An anti-tip wheel on a golf trolley swings on this joint, which the user pulls along its axis against a spring, turns by 103° and lets go to stow the arm. It turns on a fixed journal 27 mm across and 34 mm long, whose end has seven slots, 4 mm wide and 6 mm deep, round a 14 mm bore; measured from the journal's shoulder, a 20 mm steel arm tube stands square to the axis at 48 mm, with its end 24 mm off the axis, a 6 mm cross hole at 38 mm and a 3.3 mm pilot hole at 52 mm on the shoulder's side, and a 20 mm washer on a 10 mm shoulder screw stops the 15.5 mm spring at 56 mm. If the trolley topples, all its 370 N can rest on the wheel, which puts 36 N m on the slots and twists the arm with 14 N m, among mud and rain, in 2,500 trolleys a year.

Pivot, lock and tube socket meet in one piece, so I mould it in glass-filled nylon like a pipe fitting. It also runs on the journal without grease or rust.

Seven dogs on an inner web fit the slots. They engage by 5.5 mm and have slanted tips to find their way in. At 36 N m each carries about 490 N over 24 mm², or 20 MPa in shear. A raised ring round the spring meets the washer after 6 mm of pull, so the dogs come free and the spring is not crushed. Two slots on is 103°, the stowed place.

The arm's socket is bored to 19.9 mm for a press fit after moulding. A press fit alone might creep under the 14 N m twist, so a drilled cross hole takes a 6 mm pin through socket and tube. A seated hole at 52 mm takes a screw that keeps the tube in.

The model, in CadQuery:

```python
"""Tail elbow; z = 0 is the journal's shoulder. Pulled along +z against its spring, its dogs leave the journal's slots and the arm can be stowed. A cross pin takes the arm's twist."""

import math
import cadquery as cq

X, Y, Z = cq.Vector(1, 0, 0), cq.Vector(0, 1, 0), cq.Vector(0, 0, 1)
CLEAR_D = 4.6
SEAT_D = 8.6
TUBE_TIGHT = 0.1  # of a tube in its bored nylon socket; its end is masked when it is coated
LEG_D = 20
BORE_STOCK = 0.5
SEAT_LEAD = 0.5
TAIL_D = 35
TAIL_SEAM_X = -5
JOURNAL_D = 27
JOURNAL_L = 34
DOGS = 7
DOG_W = 4
DOG_H = 6
DOG_LEAD = 1
TAIL_PULL = 6
ELBOW_L, ELBOW_WEB, TAIL_ARM_X, ELBOW_SOCKET, TAIL_SPRING_L = 67, 3.5, -53, 66, 18.2
ELBOW_FLOOR, ELBOW_PIN_AT, ELBOW_PIN = 24, 38, (6, 28)


def tan(degrees):
    return math.tan(math.radians(degrees))


def turned(*outline):
    """An outline of (radius, z) revolved about z."""
    return cq.Workplane("XZ").polyline(outline).close().revolve(360, (0, 0, 0), (0, 1, 0))


def peg(at, along, d, length, end_d=None):
    """A round boss, or the tool for a hole; with end_d it is drafted."""
    if end_d:
        return cq.Solid.makeCone(d / 2, end_d / 2, length, at, along)
    return cq.Solid.makeCylinder(d / 2, length, at, along)


def slab(at, width, length, height, draft):
    """A drafted block that stands on a point; a negative height hangs it under."""
    less = abs(height) * tan(draft)
    return (
        cq.Workplane("XY", origin=at)
        .rect(width, length)
        .workplane(offset=height)
        .rect(width - 2 * less, length - 2 * less)
        .loft(ruled=True)
    )


def socket_bore(z, barrel_d, tube_d, end):
    """A tube's socket along x, as moulded; its floor follows the barrel."""
    bore = cq.Workplane(obj=peg(Z * z, X, tube_d - 1.5, end, tube_d - 0.6))
    return bore.cut(peg(Z * (z - tube_d), Z, barrel_d - 0.2, 2 * tube_d))


def bored_seat(body, z, tube_d, floor, end):
    """The socket is bored, so that its tube is a press fit from end to end and butts on a step."""
    mouth = cq.Vector(end, 0, z)
    return (
        body.cut(peg(mouth, X * -1, tube_d + 2 * SEAT_LEAD, 2 * SEAT_LEAD, tube_d - 2 * SEAT_LEAD))
        .cut(peg(mouth, X * -1, tube_d - TUBE_TIGHT, end - floor))
        .cut(peg(mouth, X * -1, tube_d - BORE_STOCK, end - floor + BORE_STOCK))
    )


ELBOW_ROOT = Z * (TAIL_SEAM_X - TAIL_ARM_X)
ELBOW_SCREW = 52
TAIL_WASHER = JOURNAL_L + 0.3 + ELBOW_WEB + TAIL_SPRING_L
machined = True

web, root = JOURNAL_L + 0.3, ELBOW_ROOT
elbow = (
    turned((0, 0), (TAIL_D / 2, 0), (TAIL_D / 2, ELBOW_L - 2.5), (TAIL_D / 2 - 2.5, ELBOW_L), (0, ELBOW_L))
    .union(cq.Workplane(obj=peg(root, X, LEG_D + 8.4, ELBOW_SOCKET, LEG_D + 8)))
    .cut(socket_bore(root.z, TAIL_D, LEG_D, ELBOW_SOCKET))
    .cut(peg(cq.Vector(0, 0, 0), Z, JOURNAL_D + 0.8, web, JOURNAL_D + 0.15))
)

straight = DOG_H - 0.2 - DOG_LEAD
dog = slab((11.2, 0, web), 7.6, DOG_W - 0.1, -straight, 0.6).union(
    slab((11.2, 0, web - straight), 7.5, DOG_W - 0.2, -DOG_LEAD, 30)
)
for k in range(DOGS):
    elbow = elbow.union(dog.rotate((0, 0, 0), (0, 0, 1), k * 360 / DOGS))

elbow = (
    elbow.cut(peg(Z * ELBOW_L, Z * -1, JOURNAL_D + 0.6, ELBOW_L - web - ELBOW_WEB, JOURNAL_D))
    .union(
        turned((8.3, web + 1), (10.7, web + 1), (10.4, TAIL_WASHER - TAIL_PULL), (8.6, TAIL_WASHER - TAIL_PULL))
    )  # ends the pull
    .cut(peg(Z * web, Z, 10.4, ELBOW_WEB))
    .cut(peg(root + X * ELBOW_SCREW, Z * -1, CLEAR_D, TAIL_D / 2))
    .cut(peg(root + X * ELBOW_SCREW - Z * (LEG_D / 2 + 2.5), Z * -1, SEAT_D, 4, SEAT_D + 0.4))
)
if machined:
    elbow = bored_seat(elbow, root.z, LEG_D, ELBOW_FLOOR, ELBOW_SOCKET)
    elbow = elbow.cut(peg(root + cq.Vector(ELBOW_PIN_AT, -LEG_D, 0), Y, ELBOW_PIN[0] - 0.1, 2 * LEG_D))

result = elbow
```
